A guide rail has a V-groove along each side, in which a row of rollers in a plastic spacer runs. If a row creeps, something must stop it from leaving the rail's end, and that is this part's job. The end face is 11 mm wide and 8.8 mm high. It has two M2 threads, 4.6 mm apart about the middle and 5.4 mm above the underside, for screws with 4 mm heads. The grooves are centred 3 mm above the underside, and the spacer reaches 0.9 mm into each. Nothing may stand out beyond the rail's sides or top, as fixed bars pass 1 mm away. A creeping row pushes only lightly. With one at each end, that makes 6,000 a year.

Since the push is light, a flat plate is enough. It is stamped from 0.8 mm strip of 304 stainless, which needs no coating after the blanks are cut.

The plate is 10.6 mm wide, so it stays 0.2 mm inside each flank of the rail yet overlaps the spacer by 0.7 mm on both sides. One plate therefore stops both rows. It is 6 mm high and centred on the screws, so it spans 2.4 to 8.4 mm above the rail's underside. That covers the upper part of both grooves and stays below the rail's top.

Two 2.4 mm holes clear the M2 screws. With two screws the plate can't turn out of line and touch a bar. The corners have a radius of 0.5 mm.

The part in build123d (millimetres):

```python
"""Rail stopper."""

from build123d import *

CLEARANCE = {2: 2.4, 2.5: 2.9, 3: 3.4, 4: 4.5}
RAIL_W = 11
STOPPER_T, STOPPER_H, STOPPER_R, STOPPER_INSET = 0.8, 6, 0.5, 0.2
RAIL_STOPPER_PITCH = 4.6
RAIL_STOPPER_XS = (-RAIL_STOPPER_PITCH / 2, RAIL_STOPPER_PITCH / 2)
width = RAIL_W
hole_xs = RAIL_STOPPER_XS

with BuildPart() as plate:
    with BuildSketch():
        RectangleRounded(width - 2 * STOPPER_INSET, STOPPER_H, STOPPER_R)
        with Locations(*[(x, 0) for x in hole_xs]):
            Circle(CLEARANCE[2] / 2, mode=Mode.SUBTRACT)
    extrude(amount=STOPPER_T)

result = plate.part
```
